- Middle third of a CNC router's table, 750 wide and 1200 long in all; users clamp work anywhere on it with slot 8 nuts.
- Datum: the plank's centre line, and the top of the strip that carries it. The strip is 50 wide, with M6 threads on the centre line 150 and 450 either side of mid-length.
- The neighbouring planks begin 125 either side. Their grooves are 8.3 high and 4.3 deep, centred 15 up. Their tops are at 30.
- A front cap is held by an M5 screw on the centre line, 10 up.
- Load: 1000 N of stock, plus clamping.
- Nuts must slide in from the rear. Chips and dust.
- 200 a year.

Long T-slots suggest extrusion: the die forms all five at once, where milling them from plate would take five long undercut passes. The alloy is 6063-T6.

The section is 250 x 30 with slots at 50 pitch, 8.2 wide at the mouth. Chambers with 3 mm walls, 4 mm at the plank's two sides, save weight. Under each slot a solid web, 14 wide, carries clamping force and stock down to the bottom wall.

The middle web also takes the fixings. Four M6 screws go down through the slot into counterbores 20 deep, so their heads lie below the nuts' path. The front M5 thread is cut into the same web.

Tongues, 4 x 8, enter the neighbours' grooves with 0.3 mm play and keep the tops level to within 0.15 mm.

The part in CadQuery (millimetres):

```python
"""Centre plank."""

import cadquery as cq

SIDES = (-1, 1)
PITCH = {3: 0.5, 4: 0.7, 5: 0.8, 6: 1, 8: 1.25, 10: 1.5, 12: 1.75}
CORE = {3: 2.5, 4: 3.3, 5: 4.2, 6: 5, 8: 6.8, 10: 8.5, 12: 10.2}
CLEARANCE = {3: 3.4, 4: 4.5, 5: 5.5, 6: 6.6, 8: 9, 10: 11, 12: 13.5}
COUNTERBORE = {4: 8, 5: 9.5, 6: 11, 8: 14, 10: 17}
TABLE_L = 1200
TABLE_T = 30
PLANK_W, PLANK_WALL, PLANK_WEB, SKIRT_T = 250, 3, 14, 4
SLOT_PITCH, SLOT_W, SLOT_LIP, SLOT_ROOM, SLOT_DEEP = 50, 8.2, 4.5, 16, 12.2  # for slot 8 nuts
TONGUE_L, TONGUE_H = 4, 8
PLANK_SCREWS, PLANK_SINK = (-450, -150, 150, 450), 20
CAP_SCREW_DOWN = 20
CAP_SCREWS = (-350, -150, 0, 150, 350)


def evenly(count, pitch):
    return [(k - (count - 1) / 2) * pitch for k in range(count)]


def mirrored(corners):
    """The same corners on the other side of the y axis, in the order that continues an outline."""
    return [(-x, y) for x, y in reversed(corners)]


def plank_section():
    """Outline and chambers. The centre plank has two tongues."""
    half, top, mid, slots = PLANK_W / 2, TABLE_T, TABLE_T / 2, evenly(5, SLOT_PITCH)
    tee = [(SLOT_W / 2, top), (SLOT_W / 2, top - SLOT_LIP), (SLOT_ROOM / 2, top - SLOT_LIP), (SLOT_ROOM / 2, top - SLOT_DEEP)]
    face = [(x + u, v) for x in reversed(slots) for u, v in tee + mirrored(tee)]
    right = [
        (half, 0),
        (half, mid - TONGUE_H / 2),
        (half + TONGUE_L, mid - TONGUE_H / 2),
        (half + TONGUE_L, mid + TONGUE_H / 2),
        (half, mid + TONGUE_H / 2),
        (half, top),
    ]
    step = top - SLOT_DEEP - PLANK_WALL
    wall = [
        (SLOT_ROOM / 2 + PLANK_WALL, top - PLANK_WALL),
        (SLOT_ROOM / 2 + PLANK_WALL, step),
        (PLANK_WEB / 2, step - 3),
        (PLANK_WEB / 2, PLANK_WALL),
    ]
    chambers = [[(x + u, v) for u, v in wall] + [(x + SLOT_PITCH + u, v) for u, v in mirrored(wall)] for x in slots[:-1]]
    end = half - SKIRT_T
    for a in SIDES:
        chambers.append([(a * (slots[-1] + u), v) for u, v in wall] + [(a * end, PLANK_WALL), (a * end, top - PLANK_WALL)])
    return right + face + mirrored(right), chambers


def bar(corners):
    """A section drawn out over the length of the table."""
    return cq.Workplane("XZ").polyline(corners).close().extrude(TABLE_L / 2, both=True)


def make_centre_plank():
    outline, chambers = plank_section()
    board = bar(outline).edges("|Y").edges("<X or >X").fillet(1)
    for chamber in chambers:
        board = board.cut(bar(chamber).edges("|Y").edges("<Z or >Z").fillet(1))

    # screws down into the frame
    board = (
        board.copyWorkplane(cq.Workplane("XY", origin=(0, 0, TABLE_T)))
        .pushPoints([(0, y) for y in PLANK_SCREWS])
        .cboreHole(CLEARANCE[6], COUNTERBORE[6], PLANK_SINK, TABLE_T)
    )

    # blind M5 thread for the end cap
    return (
        board.copyWorkplane(cq.Workplane("XZ", origin=(0, -TABLE_L / 2, TABLE_T - CAP_SCREW_DOWN)))
        .pushPoints([(x, 0) for x in CAP_SCREWS if abs(x) < PLANK_W / 2])
        .cboreHole(CORE[5], 5, 12, 12 + 3 * PITCH[5])
    )


result = make_centre_plank()
```
